Front shell of a dry underwater wrist drive. In mm: z runs back from the tool flange's face, y up from the barrel's axis. The output axis is at y 13, the pinion's at y -15.5.
1. Nose: 64 collar seats at z 34; 44 spigot to z 40.8; six M3 on a 56 circle. It holds a 37 bearing that needs a stop at z 41.
2. Wheel 42 across, z 50.5 to 60.5; its 27.5 hub reaches forward to z 41. Pinion 19 across; its 19 x 5 bearing lies at z 45 to 50 and takes part of 900 N.
3. Gear chassis: 70 disc seats at z 66, with 44 and 24 bosses forward to z 61.5; four M4 at x ±26, y 10 and -9, reaching z 55.
4. Rear shell: 90 across, seam at z 136, 72 spigot 9 long; four M5 at x ±23, y ±33, 9 deep; 3 mm dowel at y -40.5. It carries zinc anodes for both shells, bonded to this one through the M5 threads.
5. Two M8 x 1 test plugs, 15 heads, seated at z 57, x ±23.3, y -23.3.
6. Seawater at 60 bar outside, 90 at proof. 60 a year.

Outside pressure and seawater call for a thick, light shell, so it is turned from 6061-T6, milled, and hard anodised. The four M5 threads are masked and stay bare, since the anodes on the rear shell protect this one only through metal contact. The barrel is 90 mm, bored 72 for the rear spigot.

Between z 66 and 114 the bore opens to 80, which saves weight and leaves a 5 mm wall. Its stress is 2 x 6 x 45² / (45² - 40²) = 57 MPa, or 86 at proof. The relief ramps back to 72 by z 121, because the M5 drill tips reach z 122.4 and need the full 9 mm wall.

Ahead of z 66 the metal stays solid around the gear rooms: 44 mm for the wheel, a 24 mm slot for the pinion. The same two shapes locate the chassis bosses, and are bored from the rear in one setting with the pinion's bearing seat. A 32 mm bore behind the nose seat leaves the stop for the 37 mm bearing. The nose seat places the wheel, but opens to the front and needs a second setting. So the 32 mm bore is made from the rear with the pinion's seat, and the front setting is trued to it within 0.02 mm, which keeps the gears 28.5 mm apart.

The off-centre boss blends into the taper with 8 mm radii. The plugs sit in slots that run out through the side.

CAD program (FreeCAD, mm):

```python
"""Front housing."""

import math
import FreeCAD as App
import Part
from FreeCAD import Vector

BARREL_D = 90
OUTPUT_Y = 13  # the output axis above the barrel's centre
MODULE = 1
WHEEL_TEETH = 40
PINION_TEETH = 17
PINION_Y = OUTPUT_Y - MODULE * (WHEEL_TEETH + PINION_TEETH) / 2
LEAD_IN = 0.5
PITCH = {2: 0.4, 3: 0.5, 4: 0.7, 5: 0.8}
COLLAR_D = 64
BOSS_Z = 34
NOSE_SCREW_R = 28
NOSE_SCREWS = 6
NOSE_SPIGOT_D = 44
MAIN_BEARING = (20, 37, 9)  # bore, outside, width; a matched pair, back to back
MAIN_FRONT_Z, MAIN_SHOULDER_D = 23, 32
MAIN_REAR_Z = MAIN_FRONT_Z + MAIN_BEARING[2]
MAIN_END = MAIN_REAR_Z + MAIN_BEARING[2]
STEP_Z, STEP_D, TAPER_END, SEAM_Z, BLEND_R, STEP_BLEND_R = 41.5, 68, 66, 136, 8, 1.5
BORE_D, FLOOR_Z = 72, 66
RELIEF_D, RELIEF_END, RELIEF_RAMP = 80, 114, 7  # leaves a wall of 5, at 57 MPa under 60 bar
GEAR_FLOOR_Z, WHEEL_ROOM_D, PINION_ROOM_D = 50, 44, 24
PINION_BEARING, PINION_RELIEF_D = (10, 19, 5), 16
PLUG_R = 33
PLUG_ANGLES = (225, 315)
PLUG_SLOT_W = 15.4
PLUG_SEAT_Z = 57
PLUG_THREAD = 8
PLUG_GLAND = (12, 1.15)
TIE_X, TIE_Y, TIE_DEPTH = 23, 33, 11
DOWEL_D = 3
DOWEL_DEPTH = 6
DOWEL_Y = -40.5
PILLAR_X, PILLAR_YS = 26, (10, -9)  # 8 from the main bore's wall, which lets a slim chuck down to their threads
PILLARS = [(side * PILLAR_X, y) for y in PILLAR_YS for side in (1, -1)]
PILLAR_SCREW_DEPTH = 12.5

UP = Vector(0, 0, 1)


def turned(outside, inside=None):
    """A solid of revolution about Z, from (diameter, z) pairs."""
    inside = inside or [(0, outside[0][1]), (0, outside[-1][1])]
    points = [Vector(d / 2, 0, z) for d, z in [*outside, *inside[::-1]]]
    face = Part.Face(Part.makePolygon(points + points[:1]))
    return face.revolve(Vector(0, 0, 0), UP, 360)


def polar(r, angle):
    return r * math.cos(math.radians(angle)), r * math.sin(math.radians(angle))


def circle_of(r, count, start=0, y=0):
    return [(px, py + y) for px, py in (polar(r, start + k * 360 / count) for k in range(count))]


def drill_depth(d, depth, pitch=None):
    """How deep the tap drill's full diameter goes under a thread of that depth."""
    return depth + 1.5 * (pitch or PITCH[d]) + 0.1


def tapped(d, depth, pitch=None):
    """A blind tapped hole: its mouth at the origin, running toward +z."""
    core, deep = round(d - (pitch or PITCH[d]), 1), drill_depth(d, depth, pitch)
    return turned([(d, 0), (d, depth), (core, depth), (core, deep), (0, deep + 0.3 * core)], [(0, 0)])


def holes_at(hole, points, z, backward=False):
    if backward:
        hole = hole.rotated(Vector(0, 0, 0), Vector(1, 0, 0), 180)
    return [hole.translated(Vector(x, y, z)) for x, y in points]


def discs(points, d, z, height):
    return [Part.makeCylinder(d / 2, height, Vector(x, y, z)) for x, y in points]


def slot(start, end, d, z, height):
    """A slot between two end centres, standing on z."""
    a, b = Vector(*start, z), Vector(*end, z)
    along = (b - a).normalize() * (d / 2)
    across = Vector(-along.y, along.x, 0)
    outline = Part.Wire([
        Part.LineSegment(a + across, b + across).toShape(),
        Part.Arc(b + across, b + along, b - across).toShape(),
        Part.LineSegment(b - across, a - across).toShape(),
        Part.Arc(a - across, a - along, a + across).toShape(),
    ])
    return Part.Face(outline).extrude(Vector(0, 0, height))


def taper_d(z):
    return STEP_D + (BARREL_D - STEP_D) * (z - STEP_Z) / (TAPER_END - STEP_Z)


def collar(height):
    centre = Vector(0, OUTPUT_Y, BOSS_Z)
    return Part.makeCylinder(COLLAR_D / 2, height, centre).rotated(centre, UP, -90)


TIES = [(sx * TIE_X, sy * TIE_Y) for sy in (1, -1) for sx in (1, -1)]
PLUGS = [polar(PLUG_R, angle) for angle in PLUG_ANGLES]
OUTPUT = (0, OUTPUT_Y)
PINION = (0, PINION_Y)
NOSE_HOLES = circle_of(NOSE_SCREW_R, NOSE_SCREWS, y=OUTPUT_Y)
NOSE_TAP_DEPTH = 7
PINION_FRONT_Z = GEAR_FLOOR_Z - PINION_BEARING[2]
MAIN_BORE = [(RELIEF_D, FLOOR_Z), (RELIEF_D, RELIEF_END), (BORE_D, RELIEF_END + RELIEF_RAMP), (BORE_D, SEAM_Z - 1.5), (BORE_D + 1, SEAM_Z)]
NOSE_SEAT = [(NOSE_SPIGOT_D + 1.2, BOSS_Z), (NOSE_SPIGOT_D, BOSS_Z + 1), (NOSE_SPIGOT_D, MAIN_END), (MAIN_SHOULDER_D, MAIN_END), (MAIN_SHOULDER_D, GEAR_FLOOR_Z)]

# taper and boss, blended into each other and trimmed to the barrel
near, far = STEP_Z - 6.5, SEAM_Z + 10
snout = Part.makeCone(taper_d(near) / 2, taper_d(far) / 2, far - near, Vector(0, 0, near))
snout = snout.rotated(Vector(0, 0, 0), UP, -90)
snout = snout.fuse(collar(TAPER_END + 10 - BOSS_Z))
blended = [e for e in snout.Edges if not isinstance(e.Curve, (Part.Line, Part.Circle))]
snout = snout.makeFillet(BLEND_R, blended)

barrel = turned([(BARREL_D, STEP_Z), (BARREL_D, SEAM_Z - 0.3), (BARREL_D - 0.6, SEAM_Z)])

edge_y, low = OUTPUT_Y + COLLAR_D / 2, STEP_Z - STEP_BLEND_R
bend = STEP_BLEND_R * math.sqrt(0.5)
p1 = Vector(0, OUTPUT_Y, low)
p2 = Vector(0, edge_y, low)
p3 = Vector(0, edge_y + STEP_BLEND_R, STEP_Z)
p4 = Vector(0, OUTPUT_Y, STEP_Z)
step_blend = Part.Face(Part.Wire([
    Part.LineSegment(p1, p2).toShape(),
    Part.Arc(p2, Vector(0, edge_y + STEP_BLEND_R - bend, low + bend), p3).toShape(),
    Part.LineSegment(p3, p4).toShape(),
    Part.LineSegment(p4, p1).toShape(),
])).revolve(Vector(*OUTPUT, 0), UP, 360)

part = barrel.fuse(step_blend).common(snout)
part = part.fuse(collar(STEP_Z - BOSS_Z)).removeSplitter()

# main bore, gear room and bearing seats
part = part.cut(turned(MAIN_BORE))
part = part.cut(discs([OUTPUT], WHEEL_ROOM_D, GEAR_FLOOR_Z, FLOOR_Z - GEAR_FLOOR_Z))
part = part.cut(slot(PINION, OUTPUT, PINION_ROOM_D, GEAR_FLOOR_Z, FLOOR_Z - GEAR_FLOOR_Z))
part = part.cut(discs([PINION], PINION_BEARING[1], PINION_FRONT_Z, PINION_BEARING[2]))
sink_r = PINION_BEARING[1] / 2 + LEAD_IN
sink_depth = sink_r / math.tan(math.radians(118 / 2))
part = part.cut(Part.makeCone(0, sink_r, sink_depth, Vector(*PINION, GEAR_FLOOR_Z - sink_depth)))
part = part.cut(discs([PINION], PINION_RELIEF_D, PINION_FRONT_Z - 0.5, 0.5))
part = part.cut(turned(NOSE_SEAT).translated(Vector(*OUTPUT, 0)))

# vacuum and purge ports
for angle in PLUG_ANGLES:
    part = part.cut(slot(polar(PLUG_R, angle), polar(PLUG_R + 12, angle), PLUG_SLOT_W, BOSS_Z, PLUG_SEAT_Z - BOSS_Z))
part = part.cut(discs(PLUGS, PLUG_GLAND[0], PLUG_SEAT_Z, PLUG_GLAND[1]))
part = part.cut(discs(PLUGS, PLUG_THREAD, PLUG_SEAT_Z, FLOOR_Z - PLUG_SEAT_Z))

# screws of the nose, the chassis and the rear housing
part = part.cut(holes_at(tapped(3, NOSE_TAP_DEPTH), NOSE_HOLES, BOSS_Z))
part = part.cut(holes_at(tapped(4, PILLAR_SCREW_DEPTH), PILLARS, FLOOR_Z, backward=True))
part = part.cut(holes_at(tapped(5, TIE_DEPTH), TIES, SEAM_Z, backward=True))
part = part.cut(discs([(0, DOWEL_Y)], DOWEL_D, SEAM_Z - DOWEL_DEPTH, DOWEL_DEPTH))

result = part.removeSplitter()
Part.show(result)
```
